An impeller is needed for a 92 mm cooling fan that runs at 5,000 rpm and moves at least 20 l/s through a fin stack. Take the axis at the fan's outlet face as datum, with z towards the inlet. Air flows towards −z.

It is carried by a steel rotor cup, 33 mm across, whose closed top is at z = 22.8. The cup has three 2.3 mm holes on a radius of 11 mm, the first at 105°, and a bush 9.5 mm across stands 1.2 mm up in its middle. The motor gives 13 mN m.

The housing's bore is 44 mm in radius from z = 3.5 to 17 and widens above. A fixed plate, 38 mm across, ends at z = 3.5, and a wire guard begins at z = 27.5. The rotor has to be balanced after assembly. Inlet air is at 35 °C at most. Plan for 30,000 a year.

Seven blades and a hub in one moulding keep the impeller true to its axis. PBT-GF30 V0 holds its shape at a tip speed of 0.043 × 524 = 22.5 m/s. The tips run at a radius of 43 mm, 1 mm from the bore.

Each blade spans 42° of its 51° share, so no blade hides another along the axis and a two-plate mould opens straight. The blades sweep forward towards the tip. Below each blade the hub's draft is reversed, because the other mould half shapes it there.

The hub's bore narrows towards the top, where it has 0.02 mm round the cup and so centres the impeller. It is bonded there, and three 2 mm pegs in the cup's holes back the bond up. A 17 mm eye clears the bush. Sixteen small pockets in the hub's face take balancing putty. The hub ends at z = 24.7, 2.8 mm below the guard.

The model, in FreeCAD:

```python
"""Impeller. Turns anticlockwise as seen from the guard; the blades don't overlap, so the mould opens straight."""

import math
import FreeCAD as App
import Part
from FreeCAD import Vector

FAN_T = 25.5
HUB_D, HUB_ZS, HUB_EYE, CUP_D, CUP_Z = 38, (7, 24.7), 17, 33, 22.8
PEGS, PEG_D, PEG_R, PEG_AT, BALANCE_R, BALANCE_N = 3, 2, 11, 105, 14.3, 16
BLADES, TIP_R, BLADE_AT = 7, 43, 10
BLADE_SWEEP = ((17.5, 0), (31, 12), (44.5, 35))  # radius, degrees forward
BLADE_ROWS = ((7, 0, 5), (12, 11.5, 6.5), (17, 25, 7.5), (22, 41, 7))  # height, degrees turned, degrees thick
BLADE_EDGES = (-0.5, 41.8)  # degrees at which the trailing and the leading edge are cut blunt


def polar(radius, degrees, z):
    return Vector(radius * math.cos(math.radians(degrees)), radius * math.sin(math.radians(degrees)), z)


def blade_section(z, behind, ahead):
    """A level cut through a swept blade, between two angles."""
    back, face = [[polar(r, BLADE_AT + angle + forward, z) for r, forward in BLADE_SWEEP] for angle in (behind, ahead)]
    return Part.Wire([
        Part.Arc(*back).toShape(),
        Part.LineSegment(back[2], face[2]).toShape(),
        Part.Arc(face[2], face[1], face[0]).toShape(),
        Part.LineSegment(face[0], back[0]).toShape(),
    ])


def loft(sections):
    return Part.makeLoft(sections, True, False, False, 8)


def around(shape, count):
    """Copies of a shape, evenly spaced about the axis."""
    return [shape.rotated(Vector(0, 0, 0), Vector(0, 0, 1), i * 360 / count) for i in range(count)]


def under_blade():
    """The room under a blade, out to a slope that falls from its leading edge."""
    (low, *_), *_, (high, *_) = BLADE_ROWS
    return loft([blade_section(z, turn, BLADE_EDGES[1] + 0.3 + 5 * (high - z) / (high - low)) for z, turn, _ in BLADE_ROWS])


low, high = HUB_ZS
blade = (
    loft([blade_section(z, turn - thick / 2, turn + thick / 2) for z, turn, thick in BLADE_ROWS])
    .common(Part.Face(blade_section(0, *BLADE_EDGES)).extrude(Vector(0, 0, FAN_T)))
    .common(Part.makeCylinder(TIP_R, FAN_T))
)
# under the blades the hub's draft runs the other way
relief = under_blade().cut(Part.makeCone(HUB_D / 2 - 0.5, HUB_D / 2 - 0.05, high))

impeller = Part.makeCone(HUB_D / 2 + 0.3, HUB_D / 2, high - low, Vector(0, 0, low))
top = max(impeller.Faces, key=lambda face: face.CenterOfMass.z)
impeller = impeller.makeFillet(2.2, top.Edges)
for copy in around(relief, BLADES):
    impeller = impeller.cut(copy)
for copy in around(blade, BLADES):
    impeller = impeller.fuse(copy)
impeller = impeller.cut(Part.makeCone(CUP_D / 2 + 0.35, CUP_D / 2 + 0.02, CUP_Z))
impeller = impeller.cut(Part.makeCylinder(HUB_EYE / 2, FAN_T))

# pockets for balancing putty
pocket = Part.makeBox(1.8, 3.4, 0.9, Vector(BALANCE_R - 0.9, -1.7, high - 0.9))
uprights = [edge for edge in pocket.Edges if abs(edge.tangentAt(edge.FirstParameter).z) > 0.9]
pocket = pocket.makeFillet(0.4, uprights)
impeller = impeller.cut(around(pocket, BALANCE_N))

# wells round the gate marks
gate = polar(PEG_R, PEG_AT, high - 0.3)
well = Part.makeCylinder(1.8, 0.3, gate).cut(Part.makeCylinder(1, 0.3, gate))
impeller = impeller.cut(around(well, PEGS))

# pegs in the rotor cup's holes
peg = Part.makeCylinder(PEG_D / 2, 1.2, polar(PEG_R, PEG_AT, CUP_Z - 1.2))
impeller = impeller.fuse(around(peg, PEGS))

result = impeller.removeSplitter()
Part.show(result)
```
